- Carries one free-running side wheel of a pool robot and keeps it on.
- Datum: outer face of the shell's wall, outward positive.
- Shell: two bores of 6.1, from −3 to 0 and from −19.5 to −16.5. Behind the inner one, 10 is free.
- Wheel hub: from 0.5 to 29.5, bore 6.3 at its narrowest; it must spin with sand in the water.
- Tyre: mid-plane at 19.5, outer face at 37. Nothing may stand out past the tyre.
- Load: 45 N at the tyre's mid-plane, robot full on the poolside.
- Fitted from outside by hand; removable for service.
- Chlorinated and salt water. 40,000 needed a year.

The wheel hangs outside both bores, so the axle bends most at the wall: 45 N × 19.5 mm = 880 N mm. On a 6 mm pin that is 880 / 21.2 = 41 MPa, low for 316 stainless, which I choose for the salt water.

At 40,000 a year I head it from wire and roll the groove, with no turning. A head 10 mm across and 2 mm thick keeps the wheel on. It ends at 31.9 mm, inside the tyre's face. The shank is 52.9 mm long, and its groove, 5 mm across, starts 49.4 mm from the head. That is the inner face of the second bore, where a standard 0.7 mm clip snaps on. The hub keeps 0.9 mm of end play and 0.3 mm on the bore, so sand passes through. A 0.5 mm chamfer leads the tip through both bores.

CAD program (CadQuery, mm):

```python
"""Wheel axle. z points outward from the underside of the head, which lies 29.9 outside the wall's outer face.
WHEEL_X (the tyre's mid-plane) and AXLE_RIB_X (the inner bore's far face) are measured from the robot's middle, where the wall's outer face is at 167.5;
HUB_END is measured from the tyre's mid-plane."""

import cadquery as cq

WHEEL_X = 187
AXLE_D, AXLE_RIB_X = 6, 148
CLIP_T = 0.7

HUB_END = -19, 10  # ends of the side wheel's hub; z points outward
AXLE_HEAD_X = WHEEL_X + HUB_END[1] + 0.4
AXLE_GRIP = AXLE_HEAD_X - AXLE_RIB_X
AXLE_HEAD, AXLE_TIP, AXLE_CHAMFER, AXLE_GROOVE = (10, 2), 3.5, 0.5, 5  # groove for a DIN 6799 clip

axle = (
    cq.Workplane("XY")
    .circle(AXLE_HEAD[0] / 2)
    .extrude(AXLE_HEAD[1])
    .faces("<Z")
    .workplane()
    .circle(AXLE_D / 2)
    .extrude(AXLE_GRIP + AXLE_TIP)
    .faces("<Z or >Z")
    .edges()
    .chamfer(AXLE_CHAMFER)
)
groove = (
    cq.Workplane("XY", origin=(0, 0, -AXLE_GRIP))
    .circle(AXLE_D)
    .circle(AXLE_GROOVE / 2)
    .extrude(-CLIP_T - 0.05)
)

result = axle.cut(groove)
```
